A toy shark's tail segment needs its right pelvic fin, a small paddle low on the flank. It only has to look right and stay on.

X runs aft from the segment's front hinge, Y to the right of the centre plane, Z up from the toy's belly. Where the fin sits, the ABS skin is an oval 32.6 mm wide, widest at Z = 26.5 and lowest at Z = 16.6. A slot runs up through it into the hollow inside, centred at X = 7, Y = 12.7. It is 7.1 mm long in X and 2.3 mm wide at its top, Z = 24.1, and slightly larger below.

Children will bend it: take 20 N upwards at Y = 24. It should reach no further than Y = 33, have no sharp edges, and never come off. Pool water all round. 200,000 a year.

The fin is permanent, so it is cemented, and ABS welds to the ABS skin. Injection moulding in a two-plate tool suits a solid blade at most 2.8 mm thick, thin enough not to sink.

A tenon, 7 x 2.2 mm at its tip, rises into the slot to Z = 23.6 with 0.05 mm a side for cement. It sets the fin's place and angle. The fin's upper face is cut to the curve of the skin with a 0.05 mm gap, which adds a second cemented area.

That area is needed. The 20 N acts 11.3 mm outside the tenon: 20 x 11.3 = 226 N mm. On the tenon alone, with a section modulus of 7 x 2.2² / 6 = 5.6 mm³, that is 40 MPa, about the limit of ABS. Cement must therefore cover the whole root.

The blade reaches Y = 29.4, droops slightly outward and has a round leading edge. Its trailing edge is about 1 mm thick.

CAD program (CadQuery, mm):

```python
"""Right pelvic fin."""

import math
from itertools import pairwise
import cadquery as cq

BODY = [
    (0, 21, 6, 10, 26.5, 2.2, 2.8),
    (10, 21.5, 2.5, 10, 27.5, 2.2, 2.9),
    (20, 22, 1, 9.5, 31, 2.3, 3.0),
    (40, 24, 0, 9.5, 38, 2.4, 3.1),
    (65, 26.5, 0, 9.5, 45.5, 2.4, 3.0),
    (90, 26.3, 1.5, 10.5, 52, 2.3, 2.7),
    (115, 23.7, 5.5, 13.5, 55.3, 2.2, 2.3),
    (135, 21, 10, 18.5, 55.7, 2.1, 2.1),
    (165, 17.7, 15, 25, 52.3, 2.1, 2.0),
    (190, 15, 18, 27.5, 47.3, 2.1, 2.0),
    (210, 12.5, 20.5, 29, 43.5, 2.1, 2.0),
    (235, 9.3, 23, 30, 40.5, 2.1, 2.1),
    (250, 7.4, 24.3, 30, 38.8, 2.1, 2.1),
    (275, 4.5, 25.5, 30, 35.5, 2.1, 2.1),
]
PELVIC_Z = 18
PELVIC = [
    (7, 170.5, 184, PELVIC_Z, 2.8, 1), (13, 170.3, 183.5, PELVIC_Z, 2.8, 1), (19, 170.6, 182.3, 16.8, 2.5, 1),
    (25, 173, 181.3, 15.2, 2.1, 1), (28.3, 175.8, 180.5, 14.3, 1.6, 1), (29.4, 177.6, 179.6, 14, 1.1, 0.9),
]
PELVIC_X = 178
PELVIC_Y = 12.7
PELVIC_ROOT = [(169, 12.9), (185, 8.6)]  # the fin's blunt inner edge, under the body
TENON_L, TENON_T = 7, 2.2
HINGE_X = [137, 171, 192.5, 212.5, 239, 252, 265]


def slope(degrees):
    return math.tan(math.radians(degrees))


def curve(rows):
    """A smooth function of the first column that passes through the other columns and never overshoots them."""
    rates = [[(v - u) / (b[0] - a[0]) for u, v in zip(a[1:], b[1:])] for a, b in pairwise(rows)]
    ways = [rates[0], *([2 * p * q / (p + q) if p * q > 0 else 0 for p, q in zip(a, b)] for a, b in pairwise(rates)), rates[-1]]

    def at(x):
        k = sum(x > row[0] for row in rows[1:-1])
        h = rows[k + 1][0] - rows[k][0]
        t = (x - rows[k][0]) / h
        return [(1 + 2 * t) * (1 - t) ** 2 * a + t * (1 - t) ** 2 * h * p + t * t * (3 - 2 * t) * b + t * t * (t - 1) * h * q
                for a, b, p, q in zip(rows[k][1:], rows[k + 1][1:], ways[k], ways[k + 1])]

    return at


def stations(start, end, count, sizes):
    """Places from start to end at even steps along the outline that sizes(x) gives."""
    fine = [start + (end - start) * (1 - math.cos(math.pi * k / 400)) / 2 for k in range(401)]
    run = [0]
    for a, b in pairwise(fine):
        run.append(run[-1] + math.hypot(b - a, max(abs(v - u) for u, v in zip(sizes(a), sizes(b)))))
    along = curve(list(zip(run, fine)))
    return [along(run[-1] * k / (count - 1))[0] for k in range(count)]


def arch(x, y, half, base, high, full):
    """Half an oval across X, over its base line or under it, leaning in from the base for draft."""
    lean, step, points = slope(1.5) * abs(high), math.pi / 12, []
    for k in range(13):
        c, s = math.cos(k * step), abs(math.sin(k * step))
        r = (abs(c) ** full + s**full) ** (-1 / full)
        points.append(cq.Vector(x, y + (half - lean * r * s) * r * c, base + high * r * s))
    tangents = [cq.Vector(0, -lean, way * high) * step for way in (1, -1)]
    return cq.Edge.makeSpline(points, tangents=tangents, parameters=list(range(13)), scale=False)


body_line = curve(BODY)


def girth(x, wall=0):
    """The body at x, so far under its skin: half width, belly, widest line, back, fullness above and below."""
    half, low, mid, top, above, below = body_line(x)
    inset = [wall * math.hypot(1, b - a) for a, b in zip(body_line(x - 0.5), body_line(x + 0.5))]
    return half - inset[0], low + inset[1], mid, top - inset[3], above, below


def trunk(k, wall=0):
    """The stretch of tail from which the segment behind hinge k is cut; with a wall, the room inside."""
    start, end, sections = HINGE_X[k] - 17 - wall, HINGE_X[k + 1] + 6 + wall, []
    for i in range(8):
        x = start + (end - start) * i / 7
        half, low, mid, top, above, below = girth(x, wall)
        sections.append(cq.Wire.assembleEdges([arch(x, 0, half, mid, top - mid, above), arch(x, 0, half, mid, low - mid, below)]))
    return cq.Workplane(obj=cq.Solid.makeLoft(sections))


def wing_section(y, lead, trail, base, crest, tail):
    """A fin's section with a round leading edge, a cambered top and a flat underside."""
    nose, run = 0.36 * (trail - lead), 0.64 * (trail - lead) - slope(3) * tail
    front = [(lead + nose * (1 - math.cos(a)), base + crest * math.sin(a) ** 0.8) for a in (math.pi / 2 * (k / 6) ** 1.2 for k in range(7))]
    rear = [(lead + nose + run * u, base + crest - (crest - tail) * u**2.4) for u in (0.25, 0.5, 0.75, 1)]
    *points, heel = [cq.Vector(x, y, z) for x, z in [*front, *rear, (trail, base)]]
    top = cq.Edge.makeSpline(points, parameters=[0, 0.5, 1.2, 2, 3, 4.1, 5.3, 7, 8.7, 10.4, 12.1])
    return cq.Wire.assembleEdges([top, cq.Edge.makeLine(points[-1], heel), cq.Edge.makeLine(heel, points[0])])


def wing(rows, count):
    """A right-hand fin."""
    line = curve(rows)
    sections = [wing_section(y, *line(y)) for y in stations(rows[0][0], rows[-1][0], count, line)]
    return cq.Workplane(obj=cq.Solid.makeLoft(sections))


def rib(x, y, length, width, foot, top, draft=0.6):
    """A drafted rib that measures length by width at its free edge top."""
    more = 2 * slope(draft) * abs(top - foot)
    return (
        cq.Workplane("XY", origin=(x, y, foot))
        .rect(length + more, width + more)
        .workplane(offset=top - foot)
        .rect(length, width)
        .loft(ruled=True)
    )


root = cq.Workplane("XY").polyline([(x, 0) for x, _ in PELVIC_ROOT] + PELVIC_ROOT[::-1]).close().extrude(30)
pelvic_tenon = rib(PELVIC_X, PELVIC_Y, TENON_L, TENON_T, PELVIC_Z + 0.5, PELVIC_Z + 5.6)

fin = wing(PELVIC, 14).cut(trunk(1, -0.05)).cut(root).union(pelvic_tenon)

result = fin.translate((-HINGE_X[1], 0, 0))
```
